- Drives a T5 timing belt, up to 40 mm wide, from a servo motor's shaft; 30 teeth.
- Datum: the shaft's shoulder, 25 across. The 19 k6 shaft end stands 37 mm ahead of it, and the belt's middle runs 61 mm ahead.
- The 25 mm part of the shaft continues behind the shoulder; the motor's shaft seal begins 5 mm behind it.
- Two pairs of taper rings, 19 × 24 × 6.3 each, grip shaft and pulley. A sleeve 23.9 across presses them from the front.
- 25 N m peak, reversing; 1,100 N of standing belt pull.
- Coolant splash. 3,000 a year.

The belt runs wholly ahead of the shaft's end, so the pulley is one long piece: 46 mm of teeth in front and a 42 mm hub that reaches back over the shaft. It is C45, turned from bar and hobbed.

Both bores are cut in one chucking, so the rings' seat and the shaft fit are in line. From the front, a 24 mm bore runs 61 deep and ends in a step that backs the rings. Behind it, 19.03 guides the pulley on the shaft, with a chamfer that clears the shoulder's fillet. A 26 mm recess, 3 deep, passes over the shaft's shoulder.

The teeth are 46.95 across, with grooves 1.95 deep and tips rounded to R0.6 to spare the belt. A bare land, 43 across and 6 long, lies level with the groove floors, so the hob runs out without cutting the hub. An M6 cross hole takes a set screw.

CAD program (CadQuery, mm):

```python
"""Pulley, along z, which points to the rear; z = 0 is its front face, 84 mm ahead of the shaft's shoulder.
The _AT values count from the motor's flange face, 3 mm behind the shoulder, and are negative ahead of it."""

import math
import cadquery as cq

LEAD_IN = 0.5
PILOT_H = 3
FRONT_BEARING = (25, 52, 15, 33.6)
SHAFT_END_D = 19
SHOULDER_R = 1.6
TEETH, PULLEY_D, BELT_GROOVE, BELT_GROOVE_W, FLANK_ANGLE, TIP_R, ROOT_R = 30, 46.95, 1.95, 3.32, 20, 0.6, 0.2  # the groove's width is at its mouth
ROOT_D = PULLEY_D - 2 * BELT_GROOVE
PULLEY_AT, PULLEY_L, TEETH_L, TEETH_EDGE, PULLEY_HUB_D = -87, 87, 46, 0.8, 42
LAND_D, LAND_L = 43, 6  # the hub begins with a bare land, level with the grooves' floors, on which the hob runs out
PULLEY_BORE, PULLEY_RECESS_D = SHAFT_END_D + 0.03, FRONT_BEARING[0] + 1
PULLEY_SHOULDER = -PILOT_H - PULLEY_AT  # where it bears on the shaft
SET_SCREW_AT = -20
RING_D = 24
RING_SEAT = 61


def polar(radius, angle):
    return radius * math.cos(angle), radius * math.sin(angle)


def toothed_bar():
    """Wide trapezoidal grooves between narrow teeth with rounded tips."""
    half = BELT_GROOVE_W / 2
    tip, root = PULLEY_D / 2, ROOT_D / 2
    mouth = math.sqrt(tip**2 - half**2)
    flank = math.radians(FLANK_ANGLE)
    offset = half * math.cos(flank) - mouth * math.sin(flank)  # from the axis to the flank's line
    at_tip, at_root = (flank + math.asin(offset / radius) for radius in (tip, root))
    pitch = 2 * math.pi / TEETH

    section = cq.Workplane("XY").moveTo(*polar(tip, -at_tip))
    for i in range(TEETH):
        groove = i * pitch
        section = (
            section.lineTo(*polar(root, groove - at_root))
            .threePointArc(polar(root, groove), polar(root, groove + at_root))
            .lineTo(*polar(tip, groove + at_tip))
            .threePointArc(polar(tip, groove + pitch / 2), polar(tip, groove + pitch - at_tip))
        )
    bar = section.close().extrude(TEETH_L)
    for diameter, radius in ((PULLEY_D, TIP_R), (ROOT_D, ROOT_R)):
        bar = (
            bar.edges("|Z")
            .filter(lambda e: abs(math.hypot(e.Center().x, e.Center().y) - diameter / 2) < 0.01)
            .fillet(radius)
        )
    return bar


tip, hub, bore, seat, recess = PULLEY_D / 2, PULLEY_HUB_D / 2, PULLEY_BORE / 2, RING_D / 2, PULLEY_RECESS_D / 2
land, land_end = LAND_D / 2, TEETH_L + LAND_L

pulley = (
    cq.Workplane("XZ")
    .polyline([
        (seat + LEAD_IN, 0), (tip - TEETH_EDGE, 0), (tip, TEETH_EDGE), (tip, TEETH_L - TEETH_EDGE), (tip - TEETH_EDGE, TEETH_L),
        (land, TEETH_L), (land, land_end), (hub, land_end), (hub, PULLEY_L - LEAD_IN), (hub - LEAD_IN, PULLEY_L),
        (recess + LEAD_IN, PULLEY_L), (recess, PULLEY_L - LEAD_IN), (recess, PULLEY_SHOULDER), (bore + SHOULDER_R, PULLEY_SHOULDER), (bore, PULLEY_SHOULDER - SHOULDER_R),
        (bore, RING_SEAT), (seat, RING_SEAT), (seat, LEAD_IN),
    ])
    .close()
    .revolve(360, (0, 0), (0, 1))
)

grooves = cq.Workplane("XY").circle(tip + 1).extrude(TEETH_L).cut(toothed_bar())
pulley = pulley.cut(grooves)

set_screw = cq.Workplane("YZ", origin=(0, 0, SET_SCREW_AT - PULLEY_AT)).circle(6 / 2).extrude(PULLEY_HUB_D)  # M6
result = pulley.cut(set_screw)
```
